The moving half of a microscope focus drive runs 48 mm in a 60 degree dovetail, 7 mm deep and 44 mm wide at the root; one flank is a brass gib, set by screws. From its rear face and lower end: a 19.05 x 5 mm rack on the rear, teeth 3.65 mm proud, takes M3 screws at 6 and 65 mm; a fixed stop screw, head 5.5 mm across and 3 mm high, runs 13.8 mm aside from 21 to 69 mm. In front, an arm hangs on an 8 mm cross bolt 44 mm forward and 50 mm up, between cheeks 43.2 mm apart, and its heel presses on a face 13.5 mm forward, 1 to 9 mm up. The arm holds 30 N, 129 mm forward. 5,000 a year, greased.

The arm's bolt sits well in front of the guideway, so the slide needs a lug. Milled from solid, that would waste most of the block. Seen from the side, though, plate and lug have one constant outline, so it is extruded in 6061-T6 and sawn to 43 mm, the width between the cheeks less 0.2 mm.

The plate is 13.5 mm thick and 74 mm long. The lug rises at 12 degrees to a 7 mm radius round a hole of 8.1 mm, a close fit for the bolt.

Both dovetail flanks are milled, with 0.03 mm of play a side. They are cut 7.5 mm deep, so the shoulder clears the guideway's lips by 0.5 mm. The rack lies in a channel 1.35 mm deep, which keeps it straight and sets its teeth at the right height. A slot 53.5 mm long gives the 5.5 mm stop head its 48 mm. A 6 mm hole through the slot lets the stop screw in from the front. Black anodising hardens the running faces.

CAD program (build123d, mm):

```python
"""Slide."""

from math import radians, tan
from build123d import *

WAY_Y = -30
WAY_HALF = 22
WAY_ANGLE = 60
WAY_LEAN = 1 / tan(radians(WAY_ANGLE))
SHAFT_Y = -22.6
STOP_X = 13.8
STOP_Z = 60
STOP_HEAD = 5.5
SLIDE_W, SLIDE_T, SLIDE_L, SLIDE_Z = 43, 13.5, 74, 33
UP, DOWN = 6, 42  # focus travel
PLAY, NECK_Y = 0.03, -7.5
LUG_Y, LUG_Z = -44, 50
LUG_R, LUG_SLOPE = 7, 12
SLOT_W, SLOT_DEPTH = 6, 3.5  # for the stop screw's head
MODULE = 0.5
TEETH = 17
PITCH_R = MODULE * TEETH / 2
RACK_W = 19.05
RACK_T = 5
RACK_SCREWS = (6, 65)
RACK_SEAT = WAY_Y - (SHAFT_Y - PITCH_R + MODULE - RACK_T)
BOLT_FIT = 8.1


def slide_section():
    """The extruded section: a plate with a rising lug for the arm's bolt."""
    with BuildSketch(Plane.YZ) as section:
        Rectangle(SLIDE_T, SLIDE_L, align=(Align.MAX, Align.MIN))
        with Locations((LUG_Y, LUG_Z)):
            Circle(LUG_R)
            Rectangle(-LUG_Y - SLIDE_T / 2, 2 * LUG_R, rotation=-LUG_SLOPE, align=(Align.MIN, Align.CENTER))
    return section.sketch


STOP_REST = STOP_Z - SLIDE_Z
SLOT = (STOP_REST - UP - STOP_HEAD / 2, STOP_REST + DOWN + STOP_HEAD / 2)

with BuildPart() as slide:
    extrude(slide_section(), amount=SLIDE_W / 2, both=True)
    with BuildSketch():
        flank = WAY_HALF - PLAY
        Polygon((flank, 0), (flank + NECK_Y * WAY_LEAN, NECK_Y), (flank, NECK_Y), align=None)
        mirror(about=Plane.YZ)
        Rectangle(RACK_W + 0.25, 2 * RACK_SEAT)
    extrude(amount=SLIDE_L, mode=Mode.SUBTRACT)
    with BuildSketch(Plane.XZ):
        with Locations((STOP_X, sum(SLOT) / 2)):
            SlotOverall(SLOT[1] - SLOT[0], SLOT_W, rotation=90)
    extrude(amount=SLOT_DEPTH, mode=Mode.SUBTRACT)
    with BuildSketch(Plane.XZ):
        with Locations((STOP_X, STOP_REST)):
            Circle(SLOT_W / 2)  # the stop screw goes in here
        with Locations([(0, z) for z in RACK_SCREWS]):
            Circle(3 / 2)
    extrude(amount=SLIDE_T, mode=Mode.SUBTRACT)
    with Locations(Location((0, LUG_Y, LUG_Z), (0, 90, 0))):
        Hole(BOLT_FIT / 2)

result = slide.part
```
